Two rollers turn on a shoulder screw that passes through the ram of a hand press. This nut closes the screw's free end.
- The shoulder is 6 mm thick, with a 0.18 mm chamfer at its end face, the datum. Beyond it come a plain neck 2.4 mm long and an M5 thread that ends 9.5 mm out.
- The nut must stop against that end face, never against the roller, which needs its end play.
- It must keep in a roller with a 6.05 mm bore and 12 mm outside diameter.
- It has to stand a tightening force of about 2 kN.
- 1,500 a year.

A standard M5 nut fails twice here. It is under 5 mm high, so behind a 2.4 mm plain neck it would catch only about 2 mm of thread. Its countersink would also remove the seat, because the shoulder offers a ring barely 0.3 mm wide outside the thread.

This nut is therefore 10 mm long. It reaches over the neck, holds all the thread and covers the screw's end. Its seat face is flat, with no countersink. The seat is only about 5 mm², so 2 kN puts nearly 400 MPa on it. That calls for quenched and tempered 42CrMo4 rather than mild steel.

Hexagon bar 10 mm across flats overlaps the roller's bore well and stays inside its outside diameter. The nut is sawn, faced and tapped through, with the outer corners bevelled, then blackened.

The model, in CadQuery:

```python
"""Axle nut. Its seat, on z = 0, has no countersink, so that the axle's shoulder bears in full."""

import math
import cadquery as cq

M5 = 5
HEX_AF, HEX_TOP = 10, 4.9  # the nut's hexagon: across flats, radius of its top inside the bevel
NUT_L = 10  # the axle's nut reaches over the neck and seats on the shoulder

cone = (
    cq.Workplane("XZ")
    .polyline([(0, 0), (HEX_TOP + NUT_L / math.tan(math.radians(30)), 0), (HEX_TOP, NUT_L), (0, NUT_L)])
    .close()
    .revolve(360, (0, 0), (0, 1))
)

result = (
    cq.Workplane("XY")
    .polygon(6, HEX_AF / math.cos(math.radians(30)))
    .extrude(NUT_L)
    .intersect(cone)
    .faces(">Z")
    .workplane(origin=(0, 0, NUT_L))
    .hole(M5)
)
```
